This panel is the inner 552 mm of an aircraft's right wing. The datum is the spar's axis at the root face. The body's fairing there has a chord of 237 mm, the next panel one of 202; both are 12% thick with 3% camber, sit 1.5 degrees nose up and have the leading edge 54 mm ahead of the datum. A 20 mm carbon spar carries the bending; the panel takes 315 Pa of air load and the twist. At the root it holds an M4 insert 30 mm ahead, a 5 mm pin 133 behind and an 18 x 8 mm plug 52 behind; at the outer end, a 3 mm dowel 100 behind. A satellite receiver, 28 x 28 x 10 mm, sits underneath, 230 mm out and 68 behind, under a flush cover of 43 x 48 x 1 mm. Temperature varies by 30 K either way. Sixty a year; the shop can't laminate.

The spar takes the bending, so the panel only has to hold its shape and pass twist to the root pin. It is sintered in PA12 with the span upright, which makes every layer a whole aerofoil. The skin is 0.8 mm. Five ribs of 1.2 mm, 92 mm apart, and a web at 70% of the chord keep it from buckling. Windows in the ribs pass the leads and, with holes in the web, let out the powder.

Nylon grows by 552 x 0.0001 x 30 = 1.7 mm, and carbon hardly at all. The bore is therefore close over the first 25 mm, where the spar is bonded, and 0.1 mm wider beyond, where the shell slides.

Solid bosses surround the insert, pin, plug and dowel. The receiver's bay has a recessed rim for its cover and two screw bosses at opposite corners.

The part in CadQuery (millimetres):

```python
"""Right inner wing. x runs outward along the spar's axis from the aircraft's middle, so the root face lies at x = 68; y runs forward, z up."""

import math
import cadquery as cq

SKIN = 0.8
RIB = 1.2
PUSH = 0.2
LEAD_IN = 0.5  # chamfer at the mouth of a bore
PILOT = 1.7  # for 2.2 mm tapping screws
LEAD = 54
ROOT, BREAK = 68, 620
PLAN = [(0, 241), (BREAK, 202)]
INCIDENCE = 1.5
THICKNESS, CAMBER = 0.12, 0.03  # section
SPAR_D, SPAR_END = 20, BREAK - 4
ROOT_BOND = 25
INNER_RIBS = (160, 252, 344, 436, 528)
WEB_AT, WEB_HOLE = 0.7, 6  # rear web of the inner panel, with ways out for the powder
ROOT_PIN, PIN_D, DOWEL, DOWEL_D = -133, 5, (BREAK, -100), 3
PLUG_Y, PLUG = -52, (18, 8)  # six-pin wing plug
SENSOR_AT = (298, -68)  # a bay under each inner panel: compass and satellite receiver on the right, airspeed sensor on the left
WING_SCREW_Y = 30
INSERT = (5, 8)
COVER, COVER_SEAT, COVER_THICK, COVER_SCREWS = (-7, 36, -31, 17), 5.5, 1, ((29, -26.5), (-2, 12.5))


def steps(a, b, count):
    return [a + (b - a) * k / count for k in range(count + 1)]


def block(x0, x1, y0, y1, z0, z1):
    corner = (min(x0, x1), min(y0, y1), min(z0, z1))
    return cq.Workplane("XY", origin=corner).box(abs(x1 - x0), abs(y1 - y0), abs(z1 - z0), centered=False)


def barrel(start, length, d):
    """A cylinder along x."""
    return cq.Workplane("YZ", origin=start).circle(d / 2).extrude(length)


def lead_in(mouth, d, size=LEAD_IN):
    """The chamfer at the mouth of a bore."""
    x, y, z = mouth
    return cq.Solid.makeCone(d / 2 + size + 0.2, d / 2 - 0.2, size + 0.4, cq.Vector(x - 0.2, y, z), cq.Vector(1, 0, 0))


def plan(x):
    """The chord at x."""
    (x0, c0), (x1, c1) = PLAN
    return c0 + (c1 - c0) * (x - x0) / (x1 - x0)


def half_thickness(f, thick, edge=0.5):
    return 5 * thick * (0.2969 * math.sqrt(f) - 0.126 * f - 0.3516 * f ** 2 + 0.2843 * f ** 3 - 0.1036 * f ** 4) + edge * f


def wing_at(x):
    """A NACA four-digit section with a 1 mm trailing edge: gives the point at a share of the chord, on the upper (1) or lower (-1) side."""
    chord, tilt = plan(x), math.radians(INCIDENCE)

    def camber(f):
        return CAMBER * chord * (1 - ((f - 0.4) / (0.4 if f < 0.4 else 0.6)) ** 2)

    def surface(f, side):
        y = LEAD - f * chord
        z = camber(f) - camber(0.3) + side * half_thickness(f, THICKNESS * chord)
        return cq.Vector(x, y * math.cos(tilt) - z * math.sin(tilt), y * math.sin(tilt) + z * math.cos(tilt))

    return surface


def inside(surface, f, side, inset):
    point = surface(f, side)
    along = (surface(f + 0.0001, side) - surface(f - 0.0001, side)).normalized()
    inward = (surface(f, -side) - point).normalized()
    return point + inward * (inset / inward.cross(along).Length)


def foil(surface):
    """The outline of an aerofoil."""
    points = [surface(u * u, 1 if u < 0 else -1) for u in steps(-1, 1, 24)]
    return cq.Wire.assembleEdges([
        cq.Edge.makeSpline(points, parameters=list(range(25))),
        cq.Edge.makeLine(points[-1], points[0]),
    ])


def cell(surface, front, rear, inset=SKIN):
    """The outline of the room inside an aerofoil, between two shares of its chord."""
    shares = [u * u for u in steps(math.sqrt(front), math.sqrt(rear), 10)]
    upper = [inside(surface, f, 1, inset) for f in shares]
    lower = [inside(surface, f, -1, inset) for f in shares]
    return cq.Wire.assembleEdges([
        cq.Edge.makeSpline(upper[::-1], parameters=list(range(11))),
        cq.Edge.makeLine(upper[0], lower[0]),
        cq.Edge.makeSpline(lower, parameters=list(range(11))),
        cq.Edge.makeLine(lower[-1], upper[-1]),
    ])


def window(x, front, rear, before, after, rim=3.0):
    """A lightening hole through a rib."""
    surface, shares = wing_at(x), steps(front, rear, 2)
    points = [inside(surface, f, 1, rim) for f in shares] + [inside(surface, f, -1, rim) for f in reversed(shares)]
    return (
        cq.Workplane("YZ", origin=(x - before, 0, 0))
        .polyline([(p.y, p.z) for p in points])
        .close()
        .extrude(before + after)
    )


def ruled(*outlines):
    return cq.Workplane(obj=cq.Solid.makeLoft(list(outlines), True))


def share(x, y):
    return (LEAD - y) / plan(x)


def middle(x, y):
    """The point half way between the wing's skins."""
    surface, f = wing_at(x), share(x, y)
    return (x, y, (surface(f, 1).z + surface(f, -1).z) / 2)


def cover_block(z, grow):
    x0, x1, y0, y1 = COVER
    return (
        cq.Workplane("XY", origin=((x0 + x1) / 2, (y0 + y1) / 2, z))
        .box(x1 - x0 + 2 * grow, y1 - y0 + 2 * grow, 10, centered=(True, True, False))
        .edges("|Z")
        .fillet(4 + grow)
    )


def cover_bay():
    """Under a cover, z outward: what stays solid in the shell, and what is then cut from it."""
    bosses = cq.Workplane("XY", origin=(0, 0, -20)).pushPoints(COVER_SCREWS).circle(5.5 / 2).extrude(COVER_SEAT + 25)
    pilots = cq.Workplane("XY", origin=(0, 0, -1)).pushPoints(COVER_SCREWS).circle(PILOT / 2).extrude(9)
    rim = cover_block(COVER_SEAT - 1.5, 1.5)
    mouth = cover_block(2, -2.2).cut(bosses)
    recess = cover_block(COVER_SEAT, 0.25)
    return rim.union(bosses), mouth.union(recess).union(pilots)


def sensor_bay():
    """Flush with the inner panel's lower skin. Gives the middle of its cover's seat."""
    x, y = SENSOR_AT

    def skin(u, v):
        return wing_at(x + u)(share(x + u, y + v), -1)

    outward = (skin(20, 0) - skin(-20, 0)).normalized()
    ahead = (skin(0, 20) - skin(0, -20)).normalized()
    plane = cq.Plane(origin=skin(0, 0), xDir=outward, normal=ahead.cross(outward).normalized())
    return cq.Location(plane) * cq.Location(cq.Vector(0, 0, -COVER_THICK))


SENSOR_SEAT = sensor_bay()
SENSOR_BAY = SENSOR_SEAT * cq.Location(cq.Vector(-sum(COVER[:2]) / 2, -sum(COVER[2:]) / 2, -COVER_SEAT))


def wing_rib(x, bore, thick=RIB):
    """A rib from x outward, with a collar on the spar and lightening holes."""
    return (
        block(x, x + thick, -200, 60, -25, 25)
        .cut(window(x, share(x, -20), 0.66, 1, 3))
        .cut(window(x, 0.07, share(x, 16), 1, 3))
        .union(block(x - 3, x + thick + 3, -bore / 2 - 1.5, bore / 2 + 1.5, -25, 25))
    )


def pin_boss(x, y, reach, d):
    return block(x, x + reach, y - d / 2 - 2, y + d / 2 + 2, -25, 25)


def pin_hole(x, y, reach, d):
    return barrel(middle(x, y), reach, d + PUSH).union(barrel(middle(x, y), -reach, d + PUSH))


def spar_bore():
    start = ROOT + ROOT_BOND
    return barrel((start, 0, 0), SPAR_END + 8 - start, SPAR_D + PUSH)


def wing_room(x0, x1):
    return ruled(cell(wing_at(x0), 0.012, 0.945), cell(wing_at(x1), 0.012, 0.945))


def inner_web():
    def line(x):
        return LEAD - WEB_AT * plan(x)

    web = (
        cq.Workplane("XY")
        .polyline([(ROOT, line(ROOT) - 1), (BREAK, line(BREAK) - 1), (BREAK, line(BREAK)), (ROOT, line(ROOT))])
        .close()
        .extrude(25, both=True)
    )
    for rib in (ROOT, *INNER_RIBS):
        for x in (rib + 28, rib + 64):
            web = web.cut(cq.Workplane("XZ", origin=middle(x, line(x))).circle(WEB_HOLE / 2).extrude(3, both=True))
    return web


def make_right_inner_wing():
    d, (keep, cut) = SPAR_D, cover_bay()

    room = wing_room(ROOT + 0.5, BREAK - 0.5)
    for x in INNER_RIBS:
        room = room.cut(wing_rib(x, d))
    room = room.cut(inner_web())
    for solid in (
        block(ROOT, ROOT + 1.5, -200, 60, -25, 25),
        block(BREAK - 1.5, BREAK, -200, 60, -25, 25),
        pin_boss(ROOT, 0, ROOT_BOND, d),
        pin_boss(BREAK, 0, -18, d),
        pin_boss(*DOWEL, -12, DOWEL_D),
        pin_boss(ROOT, PLUG_Y, 10, PLUG[0] - 1),
        pin_boss(ROOT, ROOT_PIN, 20, PIN_D),
        pin_boss(ROOT, WING_SCREW_Y, 14, INSERT[0] + 2),
    ):
        room = room.cut(solid)
    room = room.cut(cq.Workplane(obj=keep.val().moved(SENSOR_BAY)))

    bore = (
        barrel((ROOT - 1, 0, 0), BREAK - ROOT + 1, d + 0.1)
        .union(spar_bore())
        .union(cq.Workplane(obj=lead_in((ROOT, 0, 0), d + 0.1)))
    )
    _, screw_y, screw_z = middle(ROOT, WING_SCREW_Y)
    plug = block(-1, 12, -PLUG[0] / 2 - 0.1, PLUG[0] / 2 + 0.1, -PLUG[1] / 2 - 0.1, PLUG[1] / 2 + 0.1)

    return (
        ruled(foil(wing_at(ROOT)), foil(wing_at(BREAK)))
        .cut(room)
        .cut(window(ROOT, 0.51, 0.68, 1, 3))
        .cut(window(BREAK, share(BREAK, -20), 0.66, 3, 1))
        .cut(bore)
        .cut(cq.Workplane(obj=cut.val().moved(SENSOR_BAY)))
        .cut(pin_hole(*DOWEL, 10.5, DOWEL_D))
        .cut(pin_hole(ROOT, ROOT_PIN, 18.5, PIN_D))
        .cut(barrel((ROOT - 1, screw_y, screw_z), INSERT[1] + 4, INSERT[0]))
        .cut(plug.translate(middle(ROOT, PLUG_Y)))
    )


result = make_right_inner_wing()
```
